Wanted: the moving part of a height-adjustable spray mast, 150 a year. Heights are from the mast's foot, with the part at its lowest.

The fixed mast is a square tube with a 26 mm bore, 546 high. The part stands on the foot inside it and is lifted by hand through 300. At 389 an M5 knob presses on it from the left to hold it. At the same height a 5 mm screw reaches in from the right and must end the lift, so that nobody pulls the part out.

Two vertical spray pipes, about 3 kg with their fittings, are clamped to its top. The clamp is 44 high, centred at 571, and presses on its front and back; its bolts pass 20 either side of the axis. When raised, the pipes end 950 above the mast, and they should not sway much. Spray wets it, and it must keep sliding.

Square tube of 25 × 2 leaves 0.5 a side in the mast's bore, can't turn, and gives the clamp flat faces. It ends level with the top of the clamp, so it is 593 long. Raised by 300, it still has 246 inside the mast. The 1 mm of total play then lets the pipe tops lean by 0.5 + 950 / 246 = 4.4 to either side, nearly 9 in all, which is harmless for spraying.

A slot in the right wall only, 5.5 wide and 310 long, runs from 86.5 to 396.5. Its lower end meets the stop screw at full lift. At the bottom 5 stays free, so the tube rests on the foot and not on the screw. The left wall stays whole for the knob.

S235 is sawn, and slotted on the mill. Zinc plating with a yellow passivation is thin enough to slide, where a powder coat would take up about 0.1 of the 0.5 a side and scrape off.

The model, in build123d:

```python
"""Sliding tube."""

from build123d import *

X = Vector(1, 0, 0)
Z = Vector(0, 0, 1)
CUT = Mode.SUBTRACT
CLEAR = {3: 3.4, 4: 4.5, 5: 5.5, 6: 6.6, 8: 9, 10: 11, 12: 13}  # ISO 273 clearance holes
TUBE_WALL, TUBE_R = 2, 4
FOOT_TOP = 378
KNOB_Z = 767
SLIDE_W, LIFT, STOP_D = 25, 300, 5  # the sliding tube stands on the mast's foot, and a screw in its slot ends the lift
CLAMP_H = 44
CLAMP_Z = 949


def box_section(wide, deep, wall=TUBE_WALL, radius=TUBE_R):
    with BuildSketch() as section:
        RectangleRounded(wide, deep, radius)
        RectangleRounded(wide - 2 * wall, deep - 2 * wall, radius - wall, mode=CUT)
    return section.sketch


SLIDE_L, STOP_SLOT_L = CLAMP_Z + CLAMP_H / 2 - FOOT_TOP, LIFT + 2 * STOP_D
STOP_SLOT_AT = KNOB_Z - FOOT_TOP - LIFT - STOP_D / 2 + STOP_SLOT_L / 2  # the stop screw meets its lower end at the highest setting

with BuildPart() as tube:
    extrude(box_section(SLIDE_W, SLIDE_W), amount=SLIDE_L)
    with BuildSketch(Plane((SLIDE_W / 2, 0, STOP_SLOT_AT), x_dir=Z, z_dir=X)):
        SlotOverall(STOP_SLOT_L, CLEAR[STOP_D])
    extrude(amount=-2 * TUBE_WALL, mode=CUT)

result = tube.part
```
